- Lower end of a small spring and damper unit on a robot's wheel arm.
- Datum: centre of the lower pin, z along the shock.
- Pin: 6 mm, in a flanged plastic bush 6 x 8 x 10 with a 1 mm flange.
- The pin crosses a slot 11 mm wide in the arm, which opens to 27 mm by z = 22.
- Spring: outside 23, inside 17, its end rests at z = 25.
- Damper rod: 6 mm, with an M4 thread 8 mm long. Its shoulder meets the foot at z = 34.5.
- A rubber bump buffer, 14 mm outside, lies round the rod and bears on the foot at z = 34.5.
- Load: 820 N in compression at full bump. The foot turns about 1 degree on its pin.
- Damp air, splashes. 400 a year.

Apart from the eye, every face is round about one axis, so I turn the foot from 6061 bar and mill only the eye.

The eye is 9 mm wide. With the bush's flange that makes 10 mm in the 11 mm slot. At 820 N the bush sees 820 / (6 x 10) = 14 MPa, and the metal beside the 8 mm bore about 820 / 45 = 18 MPa: its two walls are 3 mm thick in the middle, but only 1.4 mm at the flats, as the eye is cut from the round. Both are low.

The neck is 14 mm thick, then flares to a 23 mm seat for the spring's full width. A 16.4 mm spigot centres the coils with 0.6 mm of play and tapers off, so the spring drops on easily.

Above it a 12 mm post carries the buffer at z = 34.5. Bump force therefore goes straight into the foot and not through the M4 thread, which only holds the rod as the shock extends. That thread is tapped 10 mm deep in a hole 13 mm deep.

The model, in CadQuery:

```python
"""Shock foot."""

import math
import cadquery as cq

SIDES = (1, -1)
EYE_W = 9
SPRING_D = 23
SPRING_Z = 25
FOOT_D, FOOT_NECK_Z, FOOT_SEAT_T, FOOT_SPIGOT_D, FOOT_POST_D, FOOT_TOP, FOOT_TAP, FOOT_DRILL, FOOT_BUSH_D = 14, 17, 3, 16.4, 12, 34.5, 10, 13, 8
ROD_THREAD = 4


def eye(body, z, d, flat_z, way):
    """Two flats and a reamed cross hole that turn a ball end into an eye."""
    flats = (
        cq.Workplane("XY", origin=(0, 0, flat_z + way * 20))
        .pushPoints([(s * (EYE_W / 2 + 5), 0) for s in SIDES])
        .box(10, 30, 40)
    )
    bore = cq.Workplane("YZ", origin=(0, 0, z)).circle(d / 2).extrude(15, both=True)
    return body.cut(flats).cut(bore)


seat_z = SPRING_Z - FOOT_SEAT_T
ball_r = FOOT_D / 2
foot = (
    cq.Workplane("XZ")
    .moveTo(0, -ball_r)
    .threePointArc((ball_r * math.sqrt(0.5), -ball_r * math.sqrt(0.5)), (ball_r, 0))
    .lineTo(FOOT_D / 2, FOOT_NECK_Z)
    .lineTo(SPRING_D / 2, seat_z)
    .lineTo(SPRING_D / 2, SPRING_Z)
    .lineTo(FOOT_SPIGOT_D / 2, SPRING_Z)
    .lineTo(FOOT_SPIGOT_D / 2, SPRING_Z + 3)
    .lineTo(FOOT_POST_D / 2, SPRING_Z + 5)
    .lineTo(FOOT_POST_D / 2, FOOT_TOP)
    .lineTo(0, FOOT_TOP)
    .close()
    .revolve(360, (0, 0, 0), (0, 1, 0))
)
foot = eye(foot, 0, FOOT_BUSH_D, FOOT_NECK_Z - 1, -1)
foot = foot.faces(">Z").workplane(origin=(0, 0, FOOT_TOP)).hole(ROD_THREAD, FOOT_TAP)
foot = foot.faces(">Z").workplane(origin=(0, 0, FOOT_TOP)).hole(3.3, FOOT_DRILL)

result = foot
```
